Seatposts of 27.2 to 34.9 mm are clamped between two of these, 40,000 a year in all, and their paint or carbon must not be marked. From the back plane of the jaw that carries it, the pad's seat is 80 mm long, with a flat 14 mm high at 4.5 mm and flanks opening to 32 mm at 14.5 mm; there are 6 mm holes 28 mm to each side of the middle that widen to 8 mm over the rear 2.3 mm, and screw heads 9.5 mm across stand 1.25 mm out of the flat, 12.5 mm to each side. The pair is pressed together with 1.2 kN and must hold 379 N along the post, in rain, chain oil and degreaser.

Oil rules out many rubbers, so the pad is pressed in NBR.

Its face is a vee of about 104 degrees. The smallest post touches it 8.4 mm from the middle and the largest 10.8 mm, both on the flat flanks, so one pad suits every size. The vee also multiplies the grip. 1.2 kN gives about 760 N on each of the pair's four flanks, 3.0 kN in all, so 379 N needs a friction coefficient of only 0.12.

The rubber is 5 mm thick in the middle and thins toward the tips. The tips fold over the jaw's edges, so the post cannot touch the hard jaw there.

Two pegs snap into the 6 mm holes. Their barbs are 7.2 mm across and open in the wider rear part, so the pad can be replaced without glue. Two pockets, 10 mm wide and 1.5 mm deep, clear the screw heads.

The model, in OpenSCAD:

```openscad
// Pad.

$fn = 96;

PORT_Y = 12.5;
JAW_W = 80;
VEE = [[0, 9], [13, 18], [14.5, 16], [4.5, 7]];  // half a jaw: depth from its back, height from its middle
PAD_FACE = [[15.5, 19.5], [18.5, 16], [9.5, 4.5]];
PAD_PEG_D = 6;
PAD_PEG_Y = 28;
BARB = 0.6;
BARB_LEN = 2.3;

r = PAD_PEG_D / 2;
eps = 0.01;

// An outline from its upper half.
function both_sides(half) =
    concat(half, [for (i = [len(half) - 1:-1:0]) [half[i].x, -half[i].y]]);

function unit(v) = v / norm(v);

// The arc that rounds corner p between its neighbours a and b.
function fillet(a, p, b, radius) =
    let (
        u = unit(a - p),
        v = unit(b - p),
        half_angle = acos(u * v) / 2,
        centre = p + unit(u + v) * radius / sin(half_angle),
        start = p + u * radius / tan(half_angle) - centre,
        from = atan2(start.y, start.x),
        sweep = sign(u.y * v.x - u.x * v.y) * (180 - 2 * half_angle),
        steps = ceil(abs(sweep) * $fn / 360)
    )
    [for (i = [0:steps])
        let (t = from + sweep * i / steps)
        centre + radius * [cos(t), sin(t)]];

module profile() {
    points = both_sides(concat([VEE[3], VEE[2], VEE[1]], PAD_FACE));
    n = len(points);
    polygon([
        for (i = [0:n - 1])
            let (
                p = points[i],
                rounded = p.x > VEE[2].x + 0.5 || abs(p.y) < VEE[3].y - 1
            )
            each rounded
                ? fillet(points[(i + n - 1) % n], p, points[(i + 1) % n], 1.5)
                : [p]
    ]);
}

module peg() {
    rotate([0, 90, 0])
        rotate_extrude()
            polygon([
                [0, 0],
                [r - 0.4, 0],
                [r + BARB, BARB_LEN - 0.5],
                [r + BARB, BARB_LEN],
                [r, BARB_LEN],
                [r, VEE[3].x + eps],
                [0, VEE[3].x + eps]
            ]);
}

// room for the jaw screws' heads
module heads() {
    for (y = [-PORT_Y, PORT_Y])
        translate([VEE[3].x - eps, y, 0])
            rotate([0, 90, 0])
                cylinder(r = 5, h = 1.5 + eps);
}

difference() {
    union() {
        rotate([90, 0, 0])
            linear_extrude(JAW_W, center = true)
                profile();
        for (y = [-PAD_PEG_Y, PAD_PEG_Y])
            translate([0, y, 0])
                peg();
    }
    heads();
}
```
